Close the blind end of a worm gear's housing and hold the worm's outer bearing in place. All depths count inward from the housing's end face.

- **Housing:** face 93 mm across; bore 47, opened to 48 over the first 8.75. Three M5 threads, 11 deep, on a 60 mm circle.
- **Gasket:** between cover and face, normally 0.5 thick. Fitters choose 0.3 to 0.8 to set the bearings' end play.
- **Bearing 30204:** the back of its outer ring, 47 across, lies at 9.75.
- **Worm:** turns at 1,400 rpm, and its end lies at 10.

Normally the worm pushes toward the motor. If the motor is wired backwards, it pushes on this cover: 90 N m at the wheel's 50 mm radius gives 1.8 kN.

Oil stands just below the worm's axis inside, and there's dust outside. We make 300 a year.

The cover is a flanged disc with a hollow spigot, sand cast in grey iron, turned on both sides and drilled in a jig. Its outside is painted.

The spigot reaches the bearing's outer ring: 9.75 plus 0.5 of gasket makes 10.25. It is 46.96 across, so it enters the 47 bore freely, and 41 inside at its end, so it bears on the outer ring alone.

A solid spigot would stand only 0.25 from the turning worm, and would make a lump 16.75 thick beside a 6.5 flange. The cast dish leaves 8.5 in the middle, which keeps the walls more even. It narrows from 41 to 39 toward its floor, so the pattern draws.

The flange is 73 across. The M5 heads reach a radius of 34.6, so they sit fully on it. With the motor running backwards, each screw takes 1.8 / 3 = 0.6 kN, which is little for M5.

The model, in CadQuery:

```python
"""End cover.

z = 0 is the flange's face on the gasket, normally 0.5 outside the housing's end face; z points outward, away from the worm.
Sizes that end in _X count along the worm from its middle.
"""

import cadquery as cq

CLEARANCE = {4: 4.5, 5: 5.5, 6: 6.6, 8: 9}
WORM_BEARING = (20, 47, 15.25)
WORM_SHOULDER_X = 53.5
HOUSING_X = 78.5
SHIM_T = 0.5
SEAT_X = HOUSING_X + SHIM_T
EDGE_R = 1
COVER_D, COVER_T, COVER_SCREW_R = 73, 6.5, 30
SPIGOT_R, SPIGOT_BORE, SPIGOT_L = WORM_BEARING[1] / 2 - 0.02, 41, SEAT_X - WORM_SHOULDER_X - WORM_BEARING[2]
SPIGOT = [(SPIGOT_BORE / 2, -SPIGOT_L), (SPIGOT_R - 0.5, -SPIGOT_L), (SPIGOT_R, 0.5 - SPIGOT_L), (SPIGOT_R, 0)]  # bears on the worm bearing's outer ring
COVER_DISH, COVER_DISH_R = [(0, -2), (SPIGOT_BORE / 2 - 1, -2)], 3  # as cast

screw_holes = (
    cq.Workplane("XY")
    .polarArray(COVER_SCREW_R, 0, 360, 3)
    .circle(CLEARANCE[5] / 2)
    .extrude(COVER_T)
)

cover = (
    cq.Workplane("XZ")
    .polyline([*COVER_DISH, *SPIGOT, (COVER_D / 2, 0), (COVER_D / 2, COVER_T), (0, COVER_T)])
    .close()
    .revolve(360, (0, 0), (0, 1))
    .edges(cq.selectors.NearestToPointSelector((0, 0, -2)))
    .fillet(COVER_DISH_R)
    .faces(">Z")
    .edges("%CIRCLE")
    .fillet(EDGE_R)
    .cut(screw_holes)
)

result = cover
```
